- Takes the thread of a levelling foot in the corner of a tubular steel base frame.
- Datum: the frame's underside, 118 mm above the floor.
- The frame offers an upright hole of 28 mm through both its 4 mm walls, 80 mm from underside to top. The hole lies across the joint of two mitred tubes.
- The foot has an M16 stud, which comes from below and reaches 35 mm in at its normal setting. A lock nut bears on the underside.
- The stud must be free to screw further in for levelling. A leg stands over part of the hole, so nothing may rise above the frame's top.
- Load: a third of a 750 kg machine, 2.45 kN upward.
- Indoors and dry. Yearly need: 24.

An M16 thread has a pitch of 2 mm, so the frame's 4 mm wall would hold only two turns. A sleeve gives the stud a proper length of thread and carries its push to both walls and both tubes.

It is turned from S235 bar, which welds to the frame and is coated with it. The outside is 27.9 mm, 0.1 under the hole, so that it slides in before welding. At 80 mm long it ends flush at both faces: the lock nut gets a flat seat below, and the leg is not disturbed above. For that, the ring weld at each end must be ground flush, the upper one before the leg goes on: the nut is 27.7 mm across its corners and would ride on the bead. Even 1 mm of weld depth left at one end is 88 mm², which carries the 2.45 kN at 28 MPa.

Only the lower 40 mm is tapped. That holds all 35 mm of the stud at its normal setting, more than two diameters. The upper 40 mm is opened to 18 mm, so the stud can rise freely as the machine is lowered, and the tap has half as far to cut.

The model, in FreeCAD:

```python
"""Foot sleeve."""

import FreeCAD as App
import Part
from FreeCAD import Vector

WELD_FIT = 0.1
FOOT_THREAD = 16
BEAM = 80
SLEEVE_D = 28
SLEEVE_RELIEF = 18


def rod(d, z0, z1):
    return Part.makeCylinder(d / 2, z1 - z0, Vector(0, 0, z0))


bush = rod(SLEEVE_D - WELD_FIT, 0, BEAM)
bush = bush.cut(rod(FOOT_THREAD, 0, BEAM))
bush = bush.cut(rod(SLEEVE_RELIEF, BEAM / 2, BEAM))

result = bush.removeSplitter()
Part.show(result)
```
